This plate is the chassis of a small racing quadcopter of about 245 g. Datum: midway between the four motors, x to the right, y forward.

- Motors at (±50.5, ±41), each on four M2 screws on a 12 mm circle. Leads leave toward the body, 18 degrees off crosswise toward y = 0, midway between two screws. Cooling air must get out below.
- Each motor stands on a 1 mm spacer; its 2 mm shaft ends 1.5 mm below its foot.
- M3 standoffs at (±10, 25) and (±10, -57); M2 board posts at (±10, ±10).
- Camera mount on two 2.2 mm tapping screws at (±5.5, 38.7). Near the centre line, the camera needs everything ahead of y = 45.
- A 30 x 58 mm battery is strapped below the centre. No screw may press into it.
- Two power leads are tied down near y = -39.
- Thrust 1.6 N a motor; flat falls of 1 m.
- 200 a year.

Falls decide the strength: 1.6 N of thrust hardly stresses an arm. Glass-epoxy is tough, doesn't conduct under the boards, and is routed and drilled from sheet without tooling.

The six screws over the battery are countersunk to 0.1 mm below the surface. For M3 that takes 1.9 mm, so a 3 mm plate keeps 1.1 mm under the standoff.

Round pads of 12 mm radius carry the motors. Each has a 5 mm relief for the end of the motor's shaft and three 3 mm air holes between the screws; the fourth gap lies under the leads. The arms narrow to about 17 mm at the body, to leave the rotors' air free. Corners of 8 mm radius ease the stress where they meet the 37 mm waist, round which the strap goes.

Three slots along the spine save weight. The outer pair of slits at the tail takes the cable tie. There is also a 5.5 mm hole in the nose.

The model, in FreeCAD:

```python
"""Bottom plate."""

import FreeCAD as App
import Part
from FreeCAD import Vector
from math import cos, hypot, radians, sin, tan

MOTOR_X = 50.5
MOTOR_Y = 41
ROTORS = [
    ("rear left", -1, -1, 1, 14, 14),
    ("rear right", 1, -1, -1, 25, 0),
    ("front right", 1, 1, 1, 60, 27),
    ("front left", -1, 1, -1, 30, 0),
]
PLATE_T = 3
PAD_R, PAD_RELIEF_D = 12, 5
ARM_INNER, ARM_OUTER = 12, 24  # slant of an arm's two edges
ARM_SLANT = (ARM_INNER + ARM_OUTER) / 2
WAIST_X, WAIST_R = 18.5, 8
NOSE_X, NOSE_Y, TAIL_X, TAIL_Y = 9.5, 41.5, 14.5, -61
CORNER_R, NOSE_R, NOTCH_R = 4, 2.5, 1.8
SLOT_W, SLOT_L, SLOT_R, SLOT_PITCH, SLOTS = 12, 8.5, 2.2, 16.5, 3
SLIT_W, SLIT_FROM, SLIT_TO = 1.6, -27.5, -41
SLITS = [(2.5, 2.5), (8.7, 7.4)]  # x at the front and at the rear end
NOSE_HOLE_D, NOSE_HOLE_Y = 5.5, 34
MOUNT_HOLE_D, MOUNT_HOLE_X, MOUNT_HOLE_Y = 2.6, 5.5, 38.7
M2_CLEAR, M3_CLEAR = 2.2, 3.2
SUNK_HEAD, SUNK = 2.24, 0.1  # the six screws over the battery are countersunk (ISO 10642, head 2.24 d) to just under the surface
POST_X = 10
POST_AFT = 16
POSTS = [(side * POST_X, end * MOTOR_Y - POST_AFT) for end in (1, -1) for side in (-1, 1)]
MOTOR_PCD = 12
MOTOR_SCREWS = 4
VENT_W = 3
ESC_PATTERN = 20


def polar(r, angle):
    return r * cos(radians(angle)), r * sin(radians(angle))


def lead_angle(side, end):
    """The way from a motor along its arm to the body."""
    return 90 + side * (90 + end * ARM_SLANT)


def motor_screws(side, end):
    """A motor's screws about its axis; its leads leave between two of them."""
    return [polar(MOTOR_PCD / 2, lead_angle(side, end) + 360 * (k + 0.5) / MOTOR_SCREWS) for k in range(MOTOR_SCREWS)]


def motor_vents(side, end):
    """The cooling air's ways out under a motor, between its screws."""
    return [polar(MOTOR_PCD / 2, lead_angle(side, end) + 360 * k / MOTOR_SCREWS) for k in range(1, MOTOR_SCREWS)]


def square(pitch):
    return [(x * pitch / 2, y * pitch / 2) for y in (-1, 1) for x in (-1, 1)]


def near(edges, x, y):
    return min(edges, key=lambda e: hypot(e.CenterOfMass.x - x, e.CenterOfMass.y - y))


def sunk_screws():
    """Thread, clearance hole and places of the screws that lie over the battery."""
    return [(2, M2_CLEAR, square(ESC_PATTERN)), (3, M3_CLEAR, POSTS[:2])]


def countersink(d):
    return SUNK_HEAD * d + 2 * SUNK


def arm_edge(slant, way, x):
    """Where a front arm's edge leaves the motor pad, and where it reaches x."""
    dx, dy = polar(PAD_R, slant + 90 * way)
    return (MOTOR_X + dx, MOTOR_Y + dy), (x, MOTOR_Y + dy - (MOTOR_X + dx - x) * tan(radians(slant)))


def aft(point):
    return point[0], -point[1]


def polyline(*points):
    return Part.makePolygon([Vector(x, y, 0) for x, y in points]).Edges


def arc(*points):
    return Part.Arc(*[Vector(x, y, 0) for x, y in points]).toShape()


def hole(d, x, y):
    return Part.makeCylinder(d / 2, PLATE_T, Vector(x, y, 0))


def slot(y):
    box = Part.makeBox(SLOT_W, SLOT_L, PLATE_T, Vector(-SLOT_W / 2, y - SLOT_L / 2, 0))
    return box.makeFillet(SLOT_R, [e for e in box.Edges if e.BoundBox.ZLength > PLATE_T / 2])


def slit(front, rear):
    """A round-ended slit between the centres of its ends."""
    a, b = Vector(front, SLIT_FROM, 0), Vector(rear, SLIT_TO, 0)
    along = (b - a).normalize() * (SLIT_W / 2)
    across = Vector(-along.y, along.x, 0)
    wire = Part.Wire([
        Part.LineSegment(a + across, b + across).toShape(),
        Part.Arc(b + across, b + along, b - across).toShape(),
        Part.LineSegment(b - across, a - across).toShape(),
        Part.Arc(a - across, a - along, a + across).toShape(),
    ])
    return Part.Face(wire).extrude(Vector(0, 0, PLATE_T))


inner, waist = arm_edge(ARM_INNER, -1, WAIST_X)
outer, nose = arm_edge(ARM_OUTER, 1, NOSE_X)
tail = aft(arm_edge(ARM_OUTER, 1, TAIL_X)[1])
tip = (MOTOR_X + PAD_R, MOTOR_Y)

# right half of the plate
outline = Part.Wire(
    polyline((0, TAIL_Y), (TAIL_X, TAIL_Y), tail, aft(outer))
    + [arc(aft(outer), aft(tip), aft(inner))]
    + polyline(aft(inner), aft(waist), waist, inner)
    + [arc(inner, tip, outer)]
    + polyline(outer, nose, (NOSE_X, NOSE_Y), (0, NOSE_Y), (0, TAIL_Y))
)
half = Part.Face(outline).extrude(Vector(0, 0, PLATE_T))
for (x, y), radius in [((TAIL_X, TAIL_Y), CORNER_R), (tail, CORNER_R), (aft(waist), WAIST_R), (waist, WAIST_R), (nose, NOTCH_R), ((NOSE_X, NOSE_Y), NOSE_R)]:
    half = half.makeFillet(radius, [near(half.Edges, x, y)])
plate = half.fuse(half.mirror(Vector(0, 0, 0), Vector(1, 0, 0))).removeSplitter()

cuts = [slot((k - (SLOTS - 1) / 2) * SLOT_PITCH) for k in range(SLOTS)]
for side in (-1, 1):
    for front, rear in SLITS:
        cuts.append(slit(side * front, side * rear))
for x, y in POSTS[2:]:
    cuts.append(hole(M3_CLEAR, x, y))
for d, clear, places in sunk_screws():
    head_r = countersink(d) / 2
    for x, y in places:
        cuts.append(hole(clear, x, y))
        cuts.append(Part.makeCone(head_r, 0, head_r, Vector(x, y, 0)))  # 90 degrees, open at the bottom
cuts.append(hole(NOSE_HOLE_D, 0, NOSE_HOLE_Y))
for side in (-1, 1):
    cuts.append(hole(MOUNT_HOLE_D, side * MOUNT_HOLE_X, MOUNT_HOLE_Y))
for _, side, end, *_ in ROTORS:
    motor_x, motor_y = side * MOTOR_X, end * MOTOR_Y
    cuts.append(hole(PAD_RELIEF_D, motor_x, motor_y))
    for x, y in motor_screws(side, end):
        cuts.append(hole(M2_CLEAR, motor_x + x, motor_y + y))
    for x, y in motor_vents(side, end):
        cuts.append(hole(VENT_W, motor_x + x, motor_y + y))

result = plate.cut(cuts)
Part.show(result)
```
